- Holds the pilot's forward-looking camera upright in the nose of a racing quadcopter.
- Datum: y across from the centre line, z up from the floor.
- Camera: 32 mm square board behind the plate, M2 screws on a 28 mm square. Its lens holder pokes through: 17 mm square, with two round-ended ears that reach 13 mm either side of the lens and are 5 mm high. A flat lead must pass the plate.
- Circuit board below: z = 12 to 13.6, with a slot for a foot 14 mm wide. Nothing may stick out beneath.
- Top deck: z = 47.8 to 49.3, with slots for 6 mm tabs at y = ±11. Rubber dampers hang below it to z = 46.4, just behind the plate.
- The plate is lowered from above through a notch 33.6 mm wide and ends up between two posts 34.4 mm apart.
- 3,000 a year. The camera is light; the plate should be too.

The height is the tight dimension here. The camera board needs 32 mm between the circuit board at 13.6 and the dampers at 46.4, so its centre sits at z = 30, with 0.4 mm spare at each end.

The plate is routed from 1.5 mm phenolic laminate, which is light and stiff enough for a small camera. It is 32.6 mm wide, 0.5 mm a side less than the notch it drops through.

No screws hold the plate. The foot is 1.4 mm long, ending at z = 12.2, and two tabs stand 0.8 mm through the top deck. The shoulders between are at 13.6 and 47.85, so the plate is drawn 0.05 mm taller than its gap, for the deck to clamp it. But the gap is a stack of arm, middle deck and standoffs, whose sheets alone vary by 0.1 mm or more, so a plate cut to the drawn height may rattle. Measure the gap on a few frames from each batch of sheet and cut the plates 0.05 mm taller than the widest; the deck springs over the rest. Round reliefs at the roots let the shoulders seat. Circuit boards vary by 10% in thickness, so below a thin one, 1.44 mm, a foot of the full 1.6 mm would stick out by 0.16 mm; this one ends 0.04 mm inside it.

The lens window is 18.4 x 18 mm with side pockets for the holder's ears. The upper camera holes are round and the lower ones are upright slots. A flat slot at z = 18.3 passes the lead.

CAD program (CadQuery, mm):

```python
"""Camera plate, drawn flat: x is the brief's y (across), y is the brief's z (up from the floor), and z runs forward through the thickness."""

import math

import cadquery as cq

PLATE_T, BOARD_T = 1.5, 1.6
ARM_T = 3.2
PINCH = 0.05  # the plate is drawn this much taller than the gap between circuit board and top deck, so that the deck's screws clamp it
TAB_PROUD = 0.8
RELIEF_D, RELIEF_INSET = 1.2, 0.35  # cutter reliefs at the roots of tabs
M2_HOLE = 2.2
SKID_H = 12
SHORT_L = 9.5
LONG_L = 20
BOARD_Z = SKID_H
ARM_Z = BOARD_Z + BOARD_T
SHORT_Z = ARM_Z + ARM_T
MIDDLE_Z = SHORT_Z + SHORT_L
LONG_Z = MIDDLE_Z + PLATE_T
TOP_Z = LONG_Z + LONG_L
SIDES = (1, -1)
CAMERA_W = 32.6
CAMERA_TOP = TOP_Z + PINCH
CAMERA_FOOT_L, CAMERA_TAB_Y, CAMERA_TAB_L = 14, 11, 6
CAMERA_FOOT_DEPTH = 1.4  # less than the thinnest circuit board, 1.44, so that nothing sticks out beneath
LENS_Z = 30  # window and screws share this centre, set low so that a 32 mm board clears the power board and the dampers by 0.4
LENS_WINDOW = [(9.2, 9, 1.1), (9.2, 3, 0.5), (13.6, 2.7, 2)]  # a quarter; M12 lens holder, 17 square, and its ears
CAMERA_HOLES, CAMERA_SLOT = 28, 2.2  # 32 mm board camera: M2 on a 28 square
CAMERA_HOLE_Z = LENS_Z + CAMERA_HOLES / 2
LEAD_SLOT_Z, LEAD_SLOT_L, LEAD_SLOT_W = 18.3, 16, 2.2


def flipped(points, sx=1, sy=1):
    return [(sx * x, sy * y, *rest) for x, y, *rest in points]


def whole(half, sx=1, sy=-1):
    """Half an outline and its mirror image; corners on the mirror line count once."""
    return half + [c for c in flipped(half[::-1], sx, sy) if c not in half]


def profile(corners):
    """A plate-thick polygon with each corner (x, y, radius) rounded."""
    body = cq.Workplane("XY").polyline([c[:2] for c in corners]).close().extrude(PLATE_T)
    for radius in sorted({c[2] for c in corners if c[2]}):
        places = [c[:2] for c in corners if c[2] == radius]
        body = (
            body.edges("|Z")
            .filter(lambda e: any(math.dist(e.Center().toTuple()[:2], p) < 1e-3 for p in places))
            .fillet(radius)
        )
    return body


def tab(x, length, root, tip):
    """Corners of a tab, from its +x side to its -x side."""
    return [(x + length / 2, root, 0), (x + length / 2, tip, 0.3), (x - length / 2, tip, 0.3), (x - length / 2, root, 0)]


def tab_reliefs(xs, length, root, way):
    """Centres of the reliefs at the roots of tabs that point toward +y (way 1) or -y (way -1)."""
    return [(x + s * (length / 2 + RELIEF_INSET), root + way * RELIEF_INSET) for x in xs for s in SIDES]


foot = tab(0, CAMERA_FOOT_L, ARM_Z, ARM_Z - CAMERA_FOOT_DEPTH)[1::-1]
edge = [*foot, (CAMERA_W / 2, ARM_Z, 1), (CAMERA_W / 2, CAMERA_TOP, 0.5), *tab(CAMERA_TAB_Y, CAMERA_TAB_L, CAMERA_TOP, TOP_Z + PLATE_T + TAB_PROUD)]
reliefs = tab_reliefs((0,), CAMERA_FOOT_L, ARM_Z, -1) + tab_reliefs((CAMERA_TAB_Y, -CAMERA_TAB_Y), CAMERA_TAB_L, CAMERA_TOP, 1)
window = profile(whole(whole(LENS_WINDOW), -1, 1)).translate((0, LENS_Z, 0))

plate = (
    profile(whole(edge, -1, 1))
    .pushPoints(reliefs)
    .circle(RELIEF_D / 2)
    .cutBlind(PLATE_T)
    .cut(window)
    # camera lead, and the camera's lower screws
    .pushPoints([(0, LEAD_SLOT_Z)])
    .slot2D(LEAD_SLOT_L, LEAD_SLOT_W)
    .cutBlind(PLATE_T)
    .pushPoints([(side * CAMERA_HOLES / 2, CAMERA_HOLE_Z - CAMERA_HOLES + CAMERA_SLOT / 2) for side in SIDES])
    .slot2D(CAMERA_SLOT + M2_HOLE, M2_HOLE, 90)
    .cutBlind(PLATE_T)
    .pushPoints([(side * CAMERA_HOLES / 2, CAMERA_HOLE_Z) for side in SIDES])
    .circle(M2_HOLE / 2)
    .cutBlind(PLATE_T)
)

result = plate
```
